- Carries a camera that looks at the ceiling, and a microphone board on top of it, in the hollow back of a serving robot's head.
- Datum: midway between two M3 threads, 24 mm apart, in the back of the head's metal frame. The frame leans back 15 degrees.
- Camera: 32 × 32 mm, held from below by two M3 screws 24 mm apart across the head. The middle of its seat lies 100 mm behind and 18 mm above the datum, and slopes down to the rear by 3 degrees.
- Another bracket on the frame ends 9 mm below the threads.
- A soft gasket on the microphones is squeezed by about 1.4 mm against the roof. It presses down on the camera's middle with 11 N, all the time. If the seat sinks, the microphones leak sound.
- 2,000 a year.

Strength is easy here; sag is what counts, because every tenth of a millimetre comes off the gasket's 1.4 mm squeeze.

One strip of mild steel, 38 mm wide, does the job with a single bend of 78 degrees: a short leg flat on the frame, and a shelf that runs back to the camera. With 3 mm sheet the load's lever of 93 mm behind the bend gives about 0.3 mm of sag, leg included, and 24 MPa at the screw holes. At 2 mm the arm would be 3.4 times as soft, and more than a quarter of the squeeze would be lost.

The leg reaches 6 mm below its two screws, 3 mm short of the other bracket. That short heel takes the tilting force: 1,150 N mm over 6 mm pulls each M3 screw with about 95 N.

It is laser-cut, bent and zinc plated. The 3.4 mm holes leave a little play for lining up the camera.

The model, in FreeCAD:

```python
"""Camera arm. Carries the ceiling camera and the microphones in the hump, the hollow back of the head.

Drawn where it sits in the robot: the origin is on the floor under the middle of the drive axle, x points to the robot's left, y to the rear and z up.
The brief's datum, midway between the frame's two threads, lies at (0, 58.6, 1235.8).
"""

import math
import FreeCAD as App
import Part
from FreeCAD import Vector


def tan(degrees):
    return math.tan(math.radians(degrees))


SIDES = (1, -1)  # left, right
CLEAR = {3: 3.4, 4: 4.5, 5: 5.5, 6: 6.6}  # clearance holes, ISO 273 medium
HEAD_TILT, HEAD_Y, HEAD_Z = 15, 24, 1184
HEAD = App.Placement(Vector(0, HEAD_Y, HEAD_Z), App.Rotation(Vector(1, 0, 0), 90 - HEAD_TILT))
FRAME_Z = -16
FRAME_T = 4
FRAME_BACK = FRAME_Z - FRAME_T
NECK_TOP = 50
SKY_Y = 160
SKY_SHELF_Z = 1253.6
SKY_W = 32
SKY_H = 22
SKY_PITCH = 24
SKY_TILT = 3  # it lies parallel to the hump's roof
SKY_ARM_T = 3  # its arm also presses the microphones' gasket against that roof
SKY = App.Placement(Vector(0, SKY_Y, SKY_SHELF_Z + SKY_H), App.Rotation(Vector(1, 0, 0), -SKY_TILT)) * App.Placement(Vector(0, 0, -SKY_H), App.Rotation())
SKY_SCREWS = [(s * 12, 59) for s in SIDES]


def bent(line, t):
    """The section of sheet t thick that is bent along a middle line, with an inside radius of t."""
    start, corner, end = line
    # normals of the two flanges, on the outside of the bend
    n1 = Vector(1, 0, 0).cross(corner - start).normalize()
    n2 = Vector(1, 0, 0).cross(end - corner).normalize()
    middle = (n1 + n2).normalize()
    centre = corner - (n1 + n2) * (1.5 * t / (1 + n1.dot(n2)))
    outer = [centre + n * (2 * t) for n in (n1, middle, n2)]
    inner = [centre + n * t for n in (n2, middle, n1)]
    a, b = start + n1 * (t / 2), end + n2 * (t / 2)
    c, d = end - n2 * (t / 2), start - n1 * (t / 2)
    edges = [
        Part.LineSegment(a, outer[0]).toShape(),
        Part.Arc(*outer).toShape(),
        Part.LineSegment(outer[2], b).toShape(),
        Part.LineSegment(b, c).toShape(),
        Part.LineSegment(c, inner[0]).toShape(),
        Part.Arc(*inner).toShape(),
        Part.LineSegment(inner[2], d).toShape(),
        Part.LineSegment(d, a).toShape(),
    ]
    return Part.Face(Part.Wire(edges))


toe = HEAD.multVec(Vector(0, NECK_TOP + 3, FRAME_BACK - SKY_ARM_T / 2))
tip = SKY.multVec(Vector(0, SKY_W / 2 + 2, -SKY_ARM_T / 2))
rise = (tip.z - toe.z + (tip.y - toe.y) * tan(SKY_TILT)) / (1 + tan(HEAD_TILT) * tan(SKY_TILT))
half_width = SKY_W / 2 + 3

section = bent([toe, toe + Vector(0, rise * tan(HEAD_TILT), rise), tip], SKY_ARM_T)
section.translate(Vector(-half_width, 0, 0))
arm = section.extrude(Vector(2 * half_width, 0, 0))

places = [(HEAD, Vector(x, y, FRAME_BACK)) for x, y in SKY_SCREWS]
places += [(SKY, Vector(s * SKY_PITCH / 2, 0, 0)) for s in SIDES]
for frame, point in places:
    hole = Part.makeCylinder(CLEAR[3] / 2, SKY_ARM_T + 2, point - Vector(0, 0, SKY_ARM_T + 1))
    arm = arm.cut(hole.transformed(frame.toMatrix()))

result = arm
Part.show(result)
```
